This part holds a frameless motor's stator on a bearing housing. Datum: the housing's flange, z = 0, on the shaft's axis.

- Housing: pilot 195.96 mm across, 6.6 high. Six M5 threads, 14 deep, on a 214 circle from 30 degrees. Screw heads inside reach z 17.6 at up to 93.3 radius.
- Stator: 199.96 across, 55 long, 5.9 kg, starting at z 32. Twelve M4 screws pass through it on a 191 circle, from 15 degrees. Its coil ends stand out 10 mm, to 88 radius, and need 3 mm of air.
- Cap: a 228.1 bore slides over the part from z 55 and is centred by it. Two M5 screws come in radially at z 67, at 0 and 180 degrees.

Peak torque is 118 N m. The motor's heat must get out. Free length: to z 110. 20 a year.

Heat and low mass on a turning frame both point to aluminium, so the mount is 6061-T6, turned from hollow bar. Bores and faces that must run true come from the lathe, and the holes from a jig.

Inside is a shelf from z 20 to 32. The stator sits on it in a 200 mm bore, and twelve M4 threads go through its 12 mm. At 118 N m each screw's share is 118 / 0.0955 / 12 = 103 N. The shelf's 182 mm bore gives the coil ends their 3 mm, and its underside clears the housing's screw heads by 2.4 mm.

The outside is 228, which centres the cap. The mount ends at z 79, past the cap's two M5 threads. The six housing screws lie in the 14 mm wall, in counterbores 9.5 wide and 49 deep. These leave 2.25 mm of wall on either side, and let a 40 mm screw do.

The model, in FreeCAD:

```python
"""Roll motor mount."""

import math
import FreeCAD as App
import Part
from FreeCAD import Vector

BOSS_L = 123
CAP_SCREW_Z = 12
BEARING = (120, 165, 22)
SPACER_L = 10
BEARING_AT = 14
FLANGE_AT = BEARING_AT + 2 * BEARING[2] + SPACER_L
UNIT_D = 228
UNIT_PILOT = 196
UNIT_L = 79
UNIT_SCREW_R = 107
ROLL_MOTOR = (200, 150, 55)
STACK_AT = 32
ROLL_STATOR_SCREW_R, ROLL_SHELF_T, COIL_CLEARANCE = 95.5, 12, 3
ROLL_COIL = (88, 10)
CLEARANCE = {3: 3.4, 4: 4.5, 5: 5.5, 6: 6.6, 8: 9, 12: 13.5}
COUNTERBORE = {3: 6, 5: 9.5, 6: 11, 8: 15}
OVERCUT = 0.1


def drill(d, depth, mouth, direction=Vector(0, 0, -1)):
    """A cylinder that cuts a hole from its mouth, and runs past both ends."""
    return Part.makeCylinder(d / 2, depth + 2 * OVERCUT, mouth - direction * OVERCUT, direction)


def polar(r, angle):
    return r * math.cos(math.radians(angle)), r * math.sin(math.radians(angle))


def circle(r, count, start=0):
    return [polar(r, start + 360 * k / count) for k in range(count)]


def broken(profile):
    """The corners of a half section; a third number is the chamfer at that corner."""
    points = []
    for k, (r, z, *edge) in enumerate(profile):
        for other in (profile[k - 1], profile[(k + 1) % len(profile)]) if edge else ():
            share = edge[0] / math.dist((r, z), other[:2])
            points.append((r + (other[0] - r) * share, z + (other[1] - z) * share))
        points += [] if edge else [(r, z)]
    return points


def section(profile):
    points = [Vector(r, 0, z) for r, z in broken(profile)]
    return Part.Face(Part.makePolygon(points + points[:1]))


UNIT_SCREWS = circle(UNIT_SCREW_R, 6, 30)
CAP_SCREW_ANGLES = (0, 180)
UNIT_OUTSIDE = [(UNIT_PILOT / 2, 0, 0.5), (UNIT_D / 2, 0, 0.5), (UNIT_D / 2, UNIT_L, 1)]

ROLL_STATOR_SCREWS, SHELF_R, SHELF_AT = circle(ROLL_STATOR_SCREW_R, 12, 15), ROLL_COIL[0] + COIL_CLEARANCE, STACK_AT - ROLL_SHELF_T
ROLL_MOUNT = [*UNIT_OUTSIDE, (ROLL_MOTOR[0] / 2, UNIT_L, 1), (ROLL_MOTOR[0] / 2, STACK_AT), (SHELF_R, STACK_AT, 0.8), (SHELF_R, SHELF_AT, 0.8), (UNIT_PILOT / 2, SHELF_AT)]

mount = section(ROLL_MOUNT).revolve(Vector(0, 0, 0), Vector(0, 0, 1), 360)

holes = []

# sleeve screws, sunk to 30 above the bottom
for x, y in UNIT_SCREWS:
    through = drill(CLEARANCE[5], UNIT_L, Vector(x, y, UNIT_L))
    counterbore = Part.makeCylinder(COUNTERBORE[5] / 2, UNIT_L - 30 + OVERCUT, Vector(x, y, 30))
    holes.append(through.fuse(counterbore))

# stator screws, M4 through the shelf
for x, y in ROLL_STATOR_SCREWS:
    holes.append(drill(4, ROLL_SHELF_T, Vector(x, y, STACK_AT)))

# roll cap screws, M5 through the wall
for a in CAP_SCREW_ANGLES:
    mouth = Vector(*polar(UNIT_D / 2, a), BOSS_L + CAP_SCREW_Z - FLANGE_AT)
    holes.append(drill(5, (UNIT_D - ROLL_MOTOR[0]) / 2 + 0.5, mouth, Vector(*polar(-1, a), 0)))

result = mount.cut(holes)
Part.show(result)
```
